Two of these arms, crossed at right angles and stacked, form the hub of a toy rotor; with two rotors per toy, 120,000 are needed a year. The arm sits on an upright hexagonal shaft, 4 mm across flats, between 7.6 mm bushes that hold it axially. Each end carries a blade on two 3 mm long pegs, 21 and 35 mm from the shaft axis, which need 4 mm holes of the toy's 7 mm hole pitch. Blades start 17 mm from the axis and reach up to 67 mm. The rotor turns at 177 rpm, and a finger that stops it meets up to 0.086 N m. Children assemble it by hand and should be able to set the arms at several angles.

Blade pegs at 35 mm and a 5 mm end margin give a strip 80 mm long; it is 13 mm wide. At 3 mm thick it takes the whole peg without letting it stand out below, so two arms stack flat.

ABS is moulded with the parting on the middle plane. Both faces are sunk by 0.5 mm between a 1.2 mm rim and the rings round the holes. That leaves a 2 mm floor, while rim and rings keep the full 3 mm where pegs and bushes bear.

Ten 4 mm holes follow the 7 mm pitch. In the middle, two hexagons of 4.1 mm across flats are cut 30° apart, so the arm fits the shaft at every 30° and a right-angle cross is possible. It has no gripping ribs, because the bushes already hold it along the shaft. A blade stopped at its tip sees 86 / 67 = 1.3 N; stopped at its inner end, 17 mm from the axis, it sees the most, 86 / 17 = 5.1 N.

The part in CadQuery (millimetres):

```python
"""Frame 11."""

import math

import cadquery as cq

PITCH = 7
EDGE = 5  # last hole to the edge
HOLE = 4
RING_WALL = 1.2
RIM = 1.2
FRAME_WIDTH, FRAME_THICK, RECESS = 13, 3, 0.5
SOCKET_FLATS = 4.1  # the hexagon slides on a shaft and carries the torque


def row(count):
    """Places of a centred row of holes."""
    return [(k - (count - 1) / 2) * PITCH for k in range(count)]


def span(count):
    return (count - 1) * PITCH + 2 * EDGE


def hexagon(flats, turn=0):
    return (
        cq.Workplane("XY")
        .transformed(rotate=(0, 0, turn))
        .polygon(6, flats / math.cos(math.radians(30)))
        .extrude(FRAME_THICK, both=True)
    )


def recess(length, width, places, z):
    """The sunk face of a strip, between its rim and its rings."""
    plane = cq.Workplane("XY", origin=(0, 0, z))
    rings = plane.pushPoints(places).circle(HOLE / 2 + RING_WALL).extrude(RECESS)
    return (
        cq.Workplane("XY", origin=(0, 0, z))
        .rect(length - 2 * RIM, width - 2 * RIM)
        .extrude(RECESS)
        .edges("|Z")
        .fillet(0.6)
        .cut(rings)
    )


count = 11

places = [(x, 0) for x in row(count)]
part = (
    cq.Workplane("XY")
    .box(span(count), FRAME_WIDTH, FRAME_THICK)
    .edges("|Z")
    .fillet(1.5)
)
for z in (FRAME_THICK / 2 - RECESS, -FRAME_THICK / 2):
    part = part.cut(recess(span(count), FRAME_WIDTH, places, z))

holes = (
    cq.Workplane("XY")
    .pushPoints([p for p in places if p[0]])
    .circle(HOLE / 2)
    .extrude(FRAME_THICK, both=True)
)
part = part.cut(holes)
for turn in (0, 30):
    part = part.cut(hexagon(SOCKET_FLATS, turn))

result = part
```
